- Gives a thin ABS cover a place to be screwed to the sheet metal wall that closes its rear.
- Datum: the screw's axis, in the wall's inner face.
- The cover's flat inner side lies 5.3 mm outboard of the axis. It is flat for 16.5 mm forward of the wall.
- A metal plate lies 5 mm inboard of the axis and must not be touched.
- An M3 x 8 screw comes through the 2 mm wall from behind. The cover comes off for service, so the thread must last.
- If someone lifts the whole machine by its cover, 14 kg hangs on four of these: 35 N each.
- 1,200 a year.

Between the cover and the metal plate there is 10.3 mm. The block is 9.75 mm wide, which leaves 0.05 mm for cement on one side and 0.5 mm of air on the other.

It is ABS like the cover, so solvent cement welds the two together. The glued face is 16 x 20 mm, and 35 N over 320 mm² is 0.11 MPa. The length of 16 mm stays within the flat part of the cover.

Screws driven straight into ABS would wear out the thread. A 4 mm hole, 9 mm deep, takes a heat-set M3 insert, with at least 2.5 mm of plastic beside it. The extra depth leaves room for melted plastic. A plain rectangular block can be milled from plate in batches and drilled in a jig, so no mould is needed.

The part in build123d (millimetres):

```python
"""Cover block. Cemented into the cover's rebate; the origin is its screw hole."""

import math
from typing import NamedTuple
from build123d import *

COVER_W = 352
BLOCK_L = 16
BLOCK_H = 20
BLOCK_X = 163.5
BLOCK_SCREW_X = 168
REBATE_WALL, GLUE_LINE = 2.7, 0.05  # the rim is formed thicker than the rest, and routed inside to this wall
POINT = math.tan(math.radians(31))
UP = (0, 0, 1)
RIGHT = (1, 0, 0)
BACK = (0, 1, 0)


class Drilling(NamedTuple):
    """A hole in the face at that point, which looks that way. d and depth are the drill's."""

    at: tuple
    way: tuple
    d: float
    depth: float
    thread: float = 0
    thread_depth: float = 0
    sink: float = 0
    reamed: bool = False


def facing(point, way=UP, x=None):
    """A plane at that point whose z points that way."""
    return Plane(origin=point, z_dir=way, x_dir=x or (RIGHT if not way[0] else UP if way[1] else BACK))


def put(point, way=UP, x=None):
    return facing(point, way, x).location


def lathe(outline):
    """The solid that an outline of (radius, z) sweeps about z."""
    return Solid.revolve(Face(Wire.make_polygon([(r, 0, z) for r, z in outline])), 360, Axis.Z)


def drill(holes):
    """Cuts the holes from the part that is being built."""
    tools = []
    for h in holes:
        r = h.d / 2
        mouth = [(h.thread / 2, 0), (h.thread / 2, -h.thread_depth), (r, -h.thread_depth)] if h.thread else [(h.sink / 2, 0), (r, r - h.sink / 2)] if h.sink else [(r, 0)]
        tools.append(lathe([(0, 0), *mouth, (r, -h.depth), (0, -h.depth - r * POINT)]).moved(put(h.at, h.way)))
    for tool in tools:
        add(tool, mode=Mode.SUBTRACT)


REBATE_X = COVER_W / 2 - REBATE_WALL
BLOCK_HOLE = Drilling((0, 0, 0), BACK, 4, 9)  # for a heat-set insert

with BuildPart() as block:
    with BuildSketch():
        with Locations((BLOCK_X - BLOCK_SCREW_X, 0)):
            Rectangle(REBATE_X - GLUE_LINE - BLOCK_X, BLOCK_L, align=(Align.MIN, Align.MAX))
    extrude(amount=BLOCK_H / 2, both=True)
    drill([BLOCK_HOLE])

result = block.part
```
